- Removable cover on the left of a field robot's engine bay; the cooler's warm air leaves through it. Ten a year.
- Dimensions in mm, back from the seam with the next panel and up from the tail tank's lid.
- The frame behind is flat, with M6 threads 25 back at heights 57, 273 and 486, and at (71, 513) and (214, 499).
- From 301 back, three lugs turn inward by 12°. Their M6 threads lie 23 along that face, at heights 57, 273 and 486.
- The deck's edge is 535 high to 9 back, falls to 506 at 314 back, then runs level.
- Frame members cover the first 41 back, and everything above height 480.
- At least 300 cm² must be open to the air, but maize stems should stay out.
- Maize stems brush it all season.

The panel is one 2 mm sheet of 5052 aluminium, laser-cut with its slots and bent once. The 12° fold, 36 mm wide, follows the lugs and stiffens the rear edge. It also turns that edge inward, so stems slide past it.

Fourteen slots, each 15 mm high at 29 mm pitch, let the air out; 14 mm bars remain between them. Eight are 217 mm long, two 189 and four 44: together 2,290 × 15 mm, about 340 cm². They start 49 mm or more behind the seam and end below height 467, so no frame member blocks one. The lower rear part stays closed.

The top edge follows the deck. The bottom ends 14 mm above the tank's lid, and the front edge stops 1 mm short of the seam, so the panel lifts off without its neighbour.

Eight 6.6 mm holes take the screws; three of them are in the fold.

The model, in CadQuery:

```python
"""Left rear panel, where it sits on the robot: x is to the right, y forward, z up from the ground.

The seam lies at y = -821 and the top of the tail tank's lid at z = 340. The panel is drawn for the right side, then mirrored.
"""

import math
import cadquery as cq

HALF = 265  # from the robot's middle to the panel's outer face
THIN = 2
PAD = 20
THIN_R = 2.5
CLEAR = {3: 3.4, 4: 4.5, 5: 5.5, 6: 6.6, 8: 9, 10: 11, 12: 13.5}
DECK_LINE = [(-222, 828), (-640, 875), (-830, 875), (-1135, 846), (-1180, 846)]
DECK_Z = DECK_LINE[1][1]
PANEL_BOTTOM = 354
PANEL_SEAM = -821
PANEL_FOLD, PANEL_FOLD_ANGLE, PANEL_FLANGE, FLANGE_SCREW = -1122, 12, 36, 23
SEAM_SCREW_Z = (397, 613, 826)
REAR_PANEL_SCREWS = [(-1035, 839), (-892, 853), *((PANEL_SEAM - 25, z) for z in SEAM_SCREW_Z)]
VENT_TOP, VENT_PITCH, VENT_HEIGHT = 799, 29, 15
REAR_VENTS = [(k, -1087, -898 if k in (6, 7) else -870) for k in range(10)] + [(k, -914, -870) for k in range(10, 14)]


def side(x):
    """A workplane at x: its axes are y and z, and it faces right."""
    return cq.Workplane("YZ", origin=(x, 0, 0))


FOLD_WAY = cq.Vector(-math.sin(math.radians(PANEL_FOLD_ANGLE)), -math.cos(math.radians(PANEL_FOLD_ANGLE)), 0)
FOLD_OUT = cq.Vector(-FOLD_WAY.y, FOLD_WAY.x, 0)


def on_flange(along, under=0):
    """A point of the right rear panel's folded edge: so far from the fold, so far under its face."""
    p = cq.Vector(HALF, PANEL_FOLD, 0) + FOLD_WAY * along - FOLD_OUT * under
    return p.x, p.y


def make_right_rear_panel():
    # the bent sheet
    outer = on_flange(0)
    inner = (HALF - THIN, PANEL_FOLD + THIN * math.tan(math.radians(PANEL_FOLD_ANGLE / 2)))
    middle = (PANEL_BOTTOM + DECK_Z) / 2
    panel = (
        cq.Workplane("XY", origin=(0, 0, PANEL_BOTTOM))
        .polyline([
            on_flange(PANEL_FLANGE),
            outer,
            (HALF, PANEL_SEAM - 1),
            (HALF - THIN, PANEL_SEAM - 1),
            inner,
            on_flange(PANEL_FLANGE, THIN),
        ])
        .close()
        .extrude(DECK_Z - PANEL_BOTTOM)
        .edges("|Z").edges(cq.selectors.NearestToPointSelector((*outer, middle))).fillet(THIN_R + THIN)
        .edges("|Z").edges(cq.selectors.NearestToPointSelector((*inner, middle))).fillet(THIN_R)
    )

    # the top edge, under the deck line
    panel = panel.cut(
        side(HALF).polyline([*DECK_LINE[2:], (DECK_LINE[-1][0], DECK_Z)]).close().extrude(PAD, both=True)
    )

    for row, rear, front in REAR_VENTS:
        vent = (
            cq.Workplane("XY")
            .box(2 * THIN, front - rear, VENT_HEIGHT)
            .edges("|X").fillet(3)
            .translate((HALF, (rear + front) / 2, VENT_TOP - row * VENT_PITCH))
        )
        panel = panel.cut(vent)

    panel = panel.cut(
        side(HALF).pushPoints(REAR_PANEL_SCREWS).circle(CLEAR[6] / 2).extrude(THIN, both=True)
    )

    # the flange's screw holes, square to its face
    flange = cq.Plane(origin=(*on_flange(FLANGE_SCREW, -1), 0), xDir=(0, 0, 1), normal=FOLD_OUT)
    return panel.cut(
        cq.Workplane(flange).pushPoints([(z, 0) for z in SEAM_SCREW_Z]).circle(CLEAR[6] / 2).extrude(-2 * THIN)
    )


result = make_right_rear_panel().mirror("YZ")
```
